An oil drain needs a cover that guards its plug from knocks and dirt and is a second seal if the plug weeps. The drain's steel body has a flat shoulder of 56 mm diameter; take that as zero. From it stands an M48 x 2 thread, 16 long, whose first 3 mm are a relief of 45 diameter. A plain nose of 44 follows to 28. The plug stands out of the nose to 54, and its hexagon measures about 42 over the corners. A rubber ring, 44 x 54 and 2.5 thick, lies on the shoulder and should be squeezed to about 2. The worst pressure inside is 0.45 bar. It is taken off with a spanner to drain or sample the oil, outdoors, perhaps after ten years. Yearly need: 500.

Pressure hardly matters here: 0.45 bar over the 54 mm seal is 103 N. The cap is shaped by what it has to cover and by the spanner. I turn it from 55 mm hexagon bar, so the flats come with the stock, and the mouth is wide enough to press on the rubber ring.

The M48 thread is 18 deep and engages 13 mm beyond the body's relief. Behind it the bore stays at the thread's drill size, 46, which passes the plug's hexagon. The bore is 56 deep. With the mouth resting 2 above the shoulder, it ends at 58, so the plug's tip has 4 mm of room. A 4 mm crown closes the end, for 60 in all.

Seal face and thread are cut in one chucking, so the face runs square to the thread. Brass on steel comes undone after years outdoors, and tin plating slows the tarnish.

The part in FreeCAD (millimetres):

```python
"""Drain cap. It screws onto the drain's body, guards the plug and is a second seal.

z = 0 is the cap's mouth, which rests 2 above the body's shoulder; the crown is at the top"""

import math

import FreeCAD as App
import Part
from FreeCAD import Vector

DRAIN_CAP_M = 48
DRAIN_CAP_FLATS = 55
DRAIN_CAP_H = 60
DRAIN_CAP_HOLE = 56
DRAIN_CAP_THREAD = 18
TAP_DRILL = {6: 5, 8: 6.8, 12: 10.2, 16: 14, 27: 26, 30: 28, 42: 39, 48: 46}


def outline(points):
    """A closed face through (x, z) points on the XZ plane."""
    vectors = [Vector(x, 0, z) for x, z in points]
    return Part.Face(Part.makePolygon(vectors + vectors[:1]))


def hexagon(flats, height):
    """A hexagon on z = 0 with its corners chamfered."""
    corner, lead = 0.6 * flats, 0.06 * flats
    radius = flats / 2 / math.cos(math.pi / 6)
    points = [Vector(radius * math.cos(i * math.pi / 3), radius * math.sin(i * math.pi / 3), 0) for i in range(6)]
    prism = Part.Face(Part.makePolygon(points + points[:1])).extrude(Vector(0, 0, height))
    land = 0.49 * flats
    lead = min(lead, height / 4)
    profile = outline([(0, 0), (land, 0), (corner, lead), (corner, height - lead), (land, height), (0, height)])
    return prism.common(profile.revolve(Vector(0, 0, 0), Vector(0, 0, 1), 360))


part = hexagon(DRAIN_CAP_FLATS, DRAIN_CAP_H)
part = part.cut(Part.makeCylinder(DRAIN_CAP_M / 2, DRAIN_CAP_THREAD))
part = part.cut(Part.makeCylinder(TAP_DRILL[DRAIN_CAP_M] / 2, DRAIN_CAP_HOLE))

result = part.removeSplitter()
Part.show(result)
```
